A palm-sized toy quadcopter needs a lid over its electronics; 100,000 a year. Datum: centre of the joint plane, z up, a level shaft along y.
- Below is an eight-sided tub, 58 mm across flats, wall 0.7. Its barbs, 2.8 wide, stand at (29, 8.2) and every 90 degrees round, and reach 0.69 outward from there; their catch faces lie 5.35 below the joint.
- The lid holds down the upper half of two shaft bushes: 7.3 diameter, out to y = ±31.1, with 9.2 flanges at 27.2 to 28.05.
- A lamp's flange, centred 9 below the joint, has its back at x = 27.05 and must not slip back.
- The circuit board is 30 x 45, with a tab to x = 23.8 and its top at z = 14.1.
- A 7.2 power button comes through the top to z = 20.25. The top of its 9.4 flange rests at 18.9 and must rise 0.4, no more.
- Propellers sweep above z = 22.
- The 90 g toy drops 1.5 m. The lid must come off.

The lid has to be light, survive drops and snap on, so I mould it in polypropylene with 0.8 mm sides and a 0.7 mm roof. It follows the tub's octagon, 58 mm at the joint, stays almost upright for 11 mm to clear the board, then slopes to 44 mm at z = 20, under the propellers.

Four loops hang 7 mm below the rim and catch the barbs by 0.5 mm. Each is 0.9 mm thick, so the strain is about 1.5 x 0.9 x 0.5 / 5.35² = 2.4 per cent, which polypropylene stands. Their windows open upward, so the mould needs no slides. Four small tongues inside the tub's wall centre the lid and keep its rim from spreading.

Half-collars with a 7.34 mm seat close over the bushes. A finger reaches down to 0.15 mm behind the lamp's flange. The button's hole is 7.6 mm, and the roof's underside at 19.3 gives the 0.4 mm of float.

CAD program (build123d, mm):

```python
"""Canopy."""

import functools
import math
from build123d import *

SHAFT_Z = 39
DRAFT = 0.55
WALL = 0.7
LOOP_W, LOOP_WINDOW, LOOP_T, LOOP_BAR, LOOP_CORNER, LOOP_GAP, LOOP_LEAN = 6, 3.1, 0.9, 1.5, 1.2, 0.1, 1
LOOP_RISE = 3.6
CANOPY_DROP = 7
CANOPY_LATCH_AT = 8.2
TUB_AF = 58
TUB_KNEE_AF = 57.7
NOSE_Z = 30
LAMP_X = 27.05
COLLAR_D, COLLAR_END, COLLAR_EDGE = 9.5, 31.4, 0.6
CANOPY_WALL, CANOPY_SHOULDER, CANOPY_H, CANOPY_TOP_AF, FACET_EDGE = 0.8, 11, 20, 44, 0.6
BUTTON_D = 7.2
BUTTON_PLAY = 0.4
BUSH_D = 7.3


def tan(degrees):
    return math.tan(math.radians(degrees))


def octagon(flats, z):
    with BuildSketch(Plane.XY.offset(z)) as outline:
        RegularPolygon(flats / 2, 8, major_radius=False, rotation=22.5)
    return outline.sketch


def polygon(plane, points):
    with BuildSketch(plane) as outline:
        with BuildLine():
            Polyline(*points, close=True)
        make_face()
    return outline.sketch


def oblong(x0, x1, y0, y1, z):
    return polygon(Plane.XY.offset(z), [(x0, y0), (x1, y0), (x1, y1), (x0, y1)])


def disc(plane, d, at=(0, 0)):
    with BuildSketch(plane) as outline:
        with Locations(at):
            Circle(d / 2)
    return outline.sketch


def across(y):
    """The plane at y, with x and z as its coordinates."""
    return Plane.XZ.offset(-y)


def rib(x0, x1, y0, y1, root, tip, mode=Mode.ADD):
    """A drafted block with these sizes at its root, which narrows toward its tip."""
    less = abs(tip - root) * tan(DRAFT)
    loft([oblong(x0, x1, y0, y1, root), oblong(x0 + less, x1 - less, y0 + less, y1 - less, tip)], ruled=True, mode=mode)


def seat(at, d, y0, y1, mode=Mode.SUBTRACT):
    """A round seat along y."""
    extrude(disc(across(y1), d, at), amount=y1 - y0, mode=mode)


@functools.cache
def collars(keep):
    """The upper or lower half of both shaft collars, with the shaft on z = 0."""
    with BuildPart() as part:
        seat((0, 0), COLLAR_D, -COLLAR_END, COLLAR_END, Mode.ADD)
        fillet(part.edges().filter_by(GeomType.CIRCLE), COLLAR_EDGE)
        split(bisect_by=Plane.XY, keep=keep)
    return part.part


@functools.cache
def loop(drop, root):
    """A latch loop on a wall at x = 0, hanging from its rim at z = 0. Its window is open upward, so it moulds without a slide."""
    lean, outer = tan(LOOP_LEAN), LOOP_GAP + LOOP_T
    side, window, less = LOOP_W / 2, LOOP_WINDOW / 2, (drop + LOOP_RISE) * tan(DRAFT)
    with BuildPart() as part:
        with BuildSketch(Plane.YZ) as face:
            Polygon((-side, -drop), (side, -drop), (side - less, LOOP_RISE), (window + less, LOOP_RISE), (window, LOOP_BAR - drop),
                    (-window, LOOP_BAR - drop), (-window - less, LOOP_RISE), (less - side, LOOP_RISE), align=None)
            fillet(face.vertices().group_by(Axis.Y)[0], LOOP_CORNER)
        extrude(amount=3, both=True)
        extrude(polygon(Plane.XZ, [(-root, 0), (LOOP_GAP, 0), (LOOP_GAP + lean * (drop + 1), -drop - 1), (outer + lean * (drop + 1), -drop - 1),
                                   (outer - lean * (LOOP_RISE - 1.4), LOOP_RISE - 1.4), (LOOP_GAP, LOOP_RISE - 0.1), (-root, LOOP_RISE - 0.1)]),
                amount=LOOP_W, both=True, mode=Mode.INTERSECT)
    return part.part


def canopy_latches(z):
    return [Rot(0, 0, 90 * k) * Pos(TUB_AF / 2, CANOPY_LATCH_AT, z) for k in range(4)]


@functools.cache
def dome(inset, roof):
    with BuildPart() as part:
        loft([octagon(TUB_AF - 2 * inset, 0), octagon(TUB_KNEE_AF - 2 * inset, CANOPY_SHOULDER - inset / 3),
              octagon(CANOPY_TOP_AF - roof, CANOPY_H - roof)], ruled=True)
        if not inset:
            fillet([e for e in part.edges() if e.center().Z > 1], FACET_EDGE)
    return part.part


@functools.cache
def make_canopy():
    with BuildPart() as part:
        add(dome(0, 0))
        add(collars(Keep.TOP))
        with Locations(*canopy_latches(0)):
            add(loop(CANOPY_DROP, 0.5))
        add(dome(CANOPY_WALL, WALL), mode=Mode.SUBTRACT)
        seat((0, 0), BUSH_D + 0.04, -COLLAR_END - 1, COLLAR_END + 1)
        # four tongues that find the tub's wall
        with BuildPart(mode=Mode.PRIVATE) as tongue:
            inner = TUB_AF / 2 - WALL - 0.12
            extrude(polygon(across(-CANOPY_LATCH_AT), [(inner - 0.9, -1.5), (inner - 0.4, -1.5), (inner, -0.7), (inner, 0), (inner + 0.4, 0),
                                                      (inner + 0.4, 2.8), (inner - 1, 2.8)]), amount=0.5, both=True)
            extrude(polygon(across(-CANOPY_LATCH_AT), [(inner - 1, 2.8), (inner + 0.4, 2.8), (inner + 0.2, CANOPY_SHOULDER),
                                                      (inner - 1.2, CANOPY_SHOULDER + 1.5)]), amount=0.5, both=True)
        with PolarLocations(0, 4):
            add(tongue.part)
        with BuildPart():  # a finger behind the head lamp's flange
            back, tip, wall = LAMP_X - 0.15, NOSE_Z + 0.4 - SHAFT_Z, TUB_AF / 2 - CANOPY_WALL + 0.25
            extrude(polygon(Plane.XZ, [(back - 1.1, tip), (back - 0.4, tip), (back, tip + 0.7), (back + 0.12, 0), (wall, 0), (wall, CANOPY_SHOULDER - 0.4),
                                       (back - 1.45, CANOPY_SHOULDER + 3.6)]), amount=1, both=True)
            rib(0, TUB_AF, -0.62, 0.62, CANOPY_SHOULDER + 4, tip, Mode.INTERSECT)
        with Locations(Pos(0, 0, CANOPY_H - WALL) * Rot(180, 0, 0)):
            CounterSinkHole((BUTTON_D + BUTTON_PLAY) / 2, (BUTTON_D + BUTTON_PLAY) / 2 + 0.3, 2, 90)
    return part.part


result = make_canopy()
```
